- Six of these hold a robot's equipment deck above its base plate.
- Datum: the lower end face. The deck's underside is 170 mm above it, and the two plates must be parallel.
- Below: a 6.35 mm plate with a 6.6 mm hole. An M6 countersunk screw enters the pillar by 9.7 mm on its axis.
- Above: a 3.04 mm plate with a 6.6 mm hole. An M6 screw enters by 9 mm on the axis.
- Load on one pillar: up to 400 N along the axis, from the loaded robot and a person leaning on it with two pillars carrying; 35 N sideways.
- Dry indoor air.
- Yearly need: 18,000.

At 18,000 a year the part should need little cutting. I take bright free-cutting bar of 15.875 mm and leave its outside as it comes. It is sawn, faced to 170 mm, drilled and tapped at both ends, then zinc plated.

The load doesn't set the diameter. Inside the 0.5 mm chamfer the end face is 14.9 mm across, and the plate's hole takes 6.6 mm of it. That leaves 140 mm², so 400 N presses with about 3 N/mm². The wide faces also help to hold the pillar square: 35 N sideways with both ends clamped bends it with only 35 × 85 = 3 N m.

The threads are 16 mm deep in 20 mm drillings, so neither screw can bottom before it clamps. Both ends are alike, and the pillar can't be fitted upside down.

The part in OpenSCAD (millimetres):

```openscad
// Deck pillar.

$fn = 96;

PILLAR_H = 170;
PILLAR_D = 15.875;
TAP_DEPTH = 16;  // blind threads, from each end face
DRILL_DEPTH = 20;

// Profile of a blind M6 hole, from the drill's point to its mouth.
function blind_m6(z, way) = [
    for (p = [[0, DRILL_DEPTH + 1.5], [2.5, DRILL_DEPTH], [2.5, TAP_DEPTH], [3, TAP_DEPTH], [3, 0]])
        [p[0], z + way * p[1]]
];

function reverse(points) = [for (i = [len(points) - 1 : -1 : 0]) points[i]];

r = PILLAR_D / 2;

rotate_extrude()
    polygon(concat(
        blind_m6(0, 1),
        [[r - 0.5, 0], [r, 0.5], [r, PILLAR_H - 0.5], [r - 0.5, PILLAR_H]],
        reverse(blind_m6(PILLAR_H, -1))
    ));
```
